An inductive switch has to see when a cam is in its 60° rest position, so that the motor can be cut in time. Design the piece on the cam's end that it sees.

The cam's end face is zero. From it stands a 20 mm stub, 3 long, with an M8 thread in its middle, and a 4 mm pin, 8 long, 16 from the axis. At mid-rest the pin points at the switch. The switch is an M12 with a 2 mm range; its face is 29 from the axis, centred 9 from zero.

The room is a 64 mm bore, closed by a cover at 20. The signal should come some 24° before mid-rest, and the piece must not be fitted wrongly after service. It turns at 71 rpm and carries no load. We build 600 tables a year, with one each.

A round disc with one raised lobe does it. C45 is magnetic, so the switch sees it well; the piece is turned, its lobe is milled, and it is blackened.

The lobe is 56 across, which leaves a 1 mm gap to the switch. The rest is 44 across and 7 mm away, far outside the 2 mm range. The lobe spans 40°, so its edge is 20° ahead of the middle. The switch's own width brings the signal forward to about 24°.

A recess fits over the stub and centres the flag. A 4.2 mm hole, in line with the lobe, takes the pin, so it goes on one way only and needs no setting. The flag is 16 long, and the M8 screw's head sinks 8 mm into it, flush, which leaves 4 mm to the cover.

The part in OpenSCAD (millimetres):

```openscad
// Switch flag. It goes onto the cam's pin one way only: the lobe then faces the switch in the middle of the dwell.

$fn = 96;

LEAD_IN = 0.8;
FLAG_D = 44;
FLAG_L = 16;
FLAG_LOBE_D = 56;
FLAG_LOBE_L = 12;
FLAG_ANGLE = 40;
FLAG_COVE = 6;
FLAG_STUB_D = 20;
FLAG_STUB_L = 3;
FLAG_SINK = 8;
FLAG_PIN_R = 16;
FLAG_PIN_HOLE_D = 4.2;
M8_CLEAR = 9;
M8_SINK_D = 15;
eps = 0.01;

function polar(radius, angle, centre = [0, 0]) =
    centre + radius * [cos(angle), sin(angle)];

function arc(radius, start, end, centre = [0, 0], steps = 24) =
    [for (i = [0:steps]) polar(radius, start + (end - start) * i / steps, centre)];

// A bore down from z = 0, with its lead-in.
module seat(d, depth, edge = LEAD_IN) {
    rotate_extrude()
        polygon([
            [0, eps], [d / 2 + edge + eps, eps], [d / 2, -edge],
            [d / 2, -depth], [0, -depth]
        ]);
}

// The lobe, from the axis out, with a cove on each side where it leaves the disc.
module flag_outline() {
    side = FLAG_ANGLE / 2;
    cove_r = FLAG_D / 2 + FLAG_COVE;
    cove_angle = side + asin(FLAG_COVE / cove_r);

    polygon(concat(
        [[0, 0]],
        arc(FLAG_COVE, 180 - cove_angle, 90 - side, polar(cove_r, -cove_angle)),
        arc(FLAG_LOBE_D / 2, -side, side),
        arc(FLAG_COVE, side - 90, cove_angle - 180, polar(cove_r, cove_angle))
    ));
}

module flag() {
    difference() {
        union() {
            cylinder(d = FLAG_D, h = FLAG_L);
            translate([0, 0, FLAG_L - FLAG_LOBE_L])
                linear_extrude(FLAG_LOBE_L)
                    flag_outline();
        }
        rotate([180, 0, 0])
            seat(FLAG_STUB_D, FLAG_STUB_L + 0.5);
        translate([0, 0, -eps])
            cylinder(d = M8_CLEAR, h = FLAG_L + 2 * eps);
        translate([0, 0, FLAG_L - FLAG_SINK])
            cylinder(d = M8_SINK_D, h = FLAG_SINK + eps);
        translate([FLAG_PIN_R, 0, -eps])
            cylinder(d = FLAG_PIN_HOLE_D, h = FLAG_L + 2 * eps);
    }
}

flag();
```
